- Holds a fan in front of a finned tower, guides its air, and lifts straight off with it.
- Datum: top of the tower at the thumb screw's axis; fan at −y, z up.
- Fan: 92 mm square, holes on 82.5 mm, outlet face at y −28.5, axis at z −46; riveted on.
- Tower: 90 mm wide; its front stands at y −21 beyond |x| 32, its rear at y 32 beyond |x| 38 and at y 44 within |x| 22.
- Ten 6 mm pipe tips rise to z 5.5 at x ±23; y −17.5, −6.5, 4.5, 15.5, 26.5.
- Thumb screw: M3, with a 2.3 mm neck and a clip that keeps it captive.
- Foot support: at |x| 32.5 to 36, a rail at y −21 runs up the tower; a catch at y −25 lies at z −82.
- Screwdriver shafts, 7 mm: x ±37.5, y 37.5.
- Load: 0.15 kg at 4 g.
- 50,000 a year.

One blank of 0.8 mm aluminium 5052 is folded in a progressive die. The top and two cheeks, 92 mm apart inside, close the tower's top and the front of its sides, with 1 mm to the fins. Four ears turn inward behind the fan's corners, each with a 4.6 mm rivet hole.

A single screw at the top would let the fan's foot swing. Each lower ear therefore folds back into a guide 3.6 mm wide, which stands in the 4 mm between rail and catch. Its tip narrows to 1.2 mm so that it finds the gap.

Ten 6.5 mm holes fit over the pipe tips and stop the hood sliding or turning. The screw's hole is 3.2 mm: the M3 thread passes, but the clip on the neck does not. The rear corners are cut off for the screwdriver.

The model, in FreeCAD:

```python
"""Hood. Origin on the hood's top face, at the thumb screw, 0.8 above the tower's top.

The constants give heights above a plane 130.8 below the origin, 0.5 under the circuit board's top.
"""

import math

import FreeCAD as App
import Part
from FreeCAD import Vector

PIPES = 5
LEG_PITCH = 11
LEG_X = 23
LEG_MIDDLE = 4.5
LEG_Y = [LEG_MIDDLE + LEG_PITCH * (i - (PIPES - 1) / 2) for i in range(PIPES)]
LEGS = [(x, y) for x in (-LEG_X, LEG_X) for y in LEG_Y]
FINS = 40
FIN_PITCH = 2
FIN_Z = 48.5
FIN_REAR = 32
RAIL_Y = -21
TAIL = [(38, FIN_REAR, 2), (22, 44, 3)]  # rear edge of fins and hood, clear of the screwdriver
CATCH_REAR = -25
PLATE_T = 1.5
PLATE_Z = FIN_Z + FINS * FIN_PITCH
FAN_S = 92
FAN_P = 82.5
FAN_Y, FAN_Z = -28.5, 84  # outlet face, axis
FAN_HOLES = [(sx * FAN_P / 2, sy * FAN_P / 2) for sx in (-1, 1) for sy in (-1, 1)]
HOOD_T, HOOD_R, HOOD_BOTTOM, HOOD_HOLE = 0.8, 0.8, 37, 6.5
HOOD_W = FAN_S + 2 * HOOD_T
HOOD_Z = PLATE_Z + PLATE_T + HOOD_T
HOOD_BEND = HOOD_R + HOOD_T
HOOD_FRONT = FAN_Y + 0.3  # the cut edges stay behind the ears, on which the fan seats
CHEEK = [(-23, HOOD_BOTTOM, 1), (-14.3, 82, 60), (-13.6, 106.5, 12), (FIN_REAR, 123, 1)]  # swept edge: y, z, radius
EAR_L, EAR_R, EAR_HOLE, RELIEF = 11.4, 2, 4.6, 1
EARS = [(HOOD_BOTTOM, 49), (117.5, HOOD_Z - HOOD_BEND)]  # the fan's four seats, from z to z
EAR_X = HOOD_W / 2 - EAR_L
GUIDE_X, GUIDE_Z, GUIDE_TIP = 43.5, (50, 59), 43  # each lower ear rises inside this x and folds back as a guide
GUIDE_FRONT, GUIDE_REAR = CATCH_REAR + 0.3, RAIL_Y - 0.1  # the fan's weight leans it on the rail; its tapered end drops behind the catch
GUIDE = [(GUIDE_REAR - 2, GUIDE_Z[1], 1), (GUIDE_REAR, 55.5, 3), (GUIDE_REAR, 48, 3), (GUIDE_REAR - 1.6, GUIDE_TIP, 0.4),  # y, z, radius
         (GUIDE_FRONT + 0.8, GUIDE_TIP, 0.4), (GUIDE_FRONT, 46.5, 3), (GUIDE_FRONT, GUIDE_Z[0], 0.4)]
THUMB_HOLE = 3.2

X, Y, Z = Vector(1, 0, 0), Vector(0, 1, 0), Vector(0, 0, 1)


def both_sides(half):
    """Corners (x, y, radius) of a right half, followed by their mirror images."""
    return half + [(-x, y, r) for x, y, r in reversed(half)]


def outline(corners, across, up, origin=Vector(0, 0, 0)):
    """The face within corners (x, y, radius), with x along across and y along up from the origin."""
    points = [origin + across * x + up * y for x, y, r in corners]
    edges = []
    for i, corner in enumerate(points):
        r = corners[i][2]
        back = (points[i - 1] - corner).normalize()
        ahead = (points[(i + 1) % len(points)] - corner).normalize()
        angle = back.getAngle(ahead) / 2
        start = corner + back * (r / math.tan(angle))
        if i:
            edges.append(Part.LineSegment(end, start).toShape())
        else:
            first = start
        end = corner + ahead * (r / math.tan(angle))
        if r:
            middle = corner + (back + ahead).normalize() * (r / math.sin(angle) - r)
            edges.append(Part.Arc(start, middle, end).toShape())
    edges.append(Part.LineSegment(end, first).toShape())
    return Part.Face(Part.Wire(edges))


half, height, root = HOOD_W / 2, HOOD_Z - HOOD_BOTTOM, FAN_Y + HOOD_BEND
rear = TAIL[-1][1]

# top and two cheeks
hood = outline(
    both_sides([(half - HOOD_T, -HOOD_T, HOOD_R), (half - HOOD_T, -height, 0), (half, -height, 0), (half, 0, HOOD_BEND)]),
    X, Z, Vector(0, HOOD_FRONT, 0),
).extrude(Y * (rear - HOOD_FRONT))
hood = hood.common(
    outline(both_sides([(half, FAN_Y, 0), (half, FIN_REAR, 0), *TAIL]), X, Y).extrude(Z * -height)
)
hood = hood.common(
    outline(
        [(FAN_Y, 0, 0), (FAN_Y, -height, 0), *[(y, z - HOOD_Z, r) for y, z, r in CHEEK],
         (FIN_REAR, -HOOD_BEND, 0), (rear, -HOOD_BEND, 0), (rear, 0, 0)],
        Y, Z, Vector(-half, 0, 0),
    ).extrude(X * HOOD_W)
)

for z0, z1 in EARS:
    # room for the ear and its reliefs
    room = [
        Part.makeBox(
            2 * HOOD_BEND,
            EAR_L,
            z1 - z0 + RELIEF + (RELIEF if z0 == HOOD_BOTTOM else HOOD_BEND),
            Vector(x - HOOD_BEND, root + RELIEF / 2 - EAR_L, z0 - HOOD_Z - RELIEF),
        )
        for x in (-half, half)
    ]
    ear = outline(
        [(half, root + RELIEF, 0), (half, FAN_Y, HOOD_BEND), (EAR_X, FAN_Y, 0), (EAR_X, FAN_Y + HOOD_T, 0),
         (half - HOOD_T, FAN_Y + HOOD_T, HOOD_R), (half - HOOD_T, root + RELIEF, 0)],
        X, Y, Vector(0, 0, z0 - HOOD_Z),
    ).extrude(Z * (z1 - z0))
    tips = [e for e in ear.Edges if e.BoundBox.XMax < EAR_X + 0.01 and e.BoundBox.YLength > HOOD_T / 2]
    ear = ear.makeFillet(EAR_R, tips)
    hood = hood.cut(room).fuse([ear, ear.mirror(Vector(0, 0, 0), X)])

# two guides
x, (low, high) = EAR_X - HOOD_BEND, (z - HOOD_Z for z in GUIDE_Z)
guide = outline(
    [(GUIDE_X - EAR_R, FAN_Y, 0), (x, FAN_Y, HOOD_BEND), (x, RAIL_Y, 0), (x + HOOD_T, RAIL_Y, 0),
     (x + HOOD_T, FAN_Y + HOOD_T, HOOD_R), (GUIDE_X - EAR_R, FAN_Y + HOOD_T, 0)],
    X, Y,
).extrude(Z * -height)
guide = guide.common(
    outline(
        [(FAN_Y, low, 0), (FAN_Y, high, 0), *[(y, z - HOOD_Z, r) for y, z, r in GUIDE]],
        Y, Z,
    ).extrude(X * half)
)
guide = guide.fuse(
    outline(
        [(EAR_X, high, 0), (GUIDE_X, high, EAR_R), (GUIDE_X, FAN_Z - FAN_P / 2 - HOOD_Z, 0), (EAR_X, FAN_Z - FAN_P / 2 - HOOD_Z, 0)],
        X, Z, Vector(0, FAN_Y, 0),
    ).extrude(Y * HOOD_T)
)
hood = hood.fuse([guide, guide.mirror(Vector(0, 0, 0), X)])

holes = [
    Part.makeCylinder(EAR_HOLE / 2, HOOD_T, Vector(x, FAN_Y, FAN_Z - HOOD_Z + z), Y)  # fan 92 seat
    for x, z in FAN_HOLES
]
holes += [Part.makeCylinder(HOOD_HOLE / 2, HOOD_T, Vector(x, y, -HOOD_T)) for x, y in LEGS]
holes.append(Part.makeCylinder(THUMB_HOLE / 2, HOOD_T, Vector(0, 0, -HOOD_T)))
hood = hood.cut(holes).removeSplitter()

result = hood
Part.show(result)
```
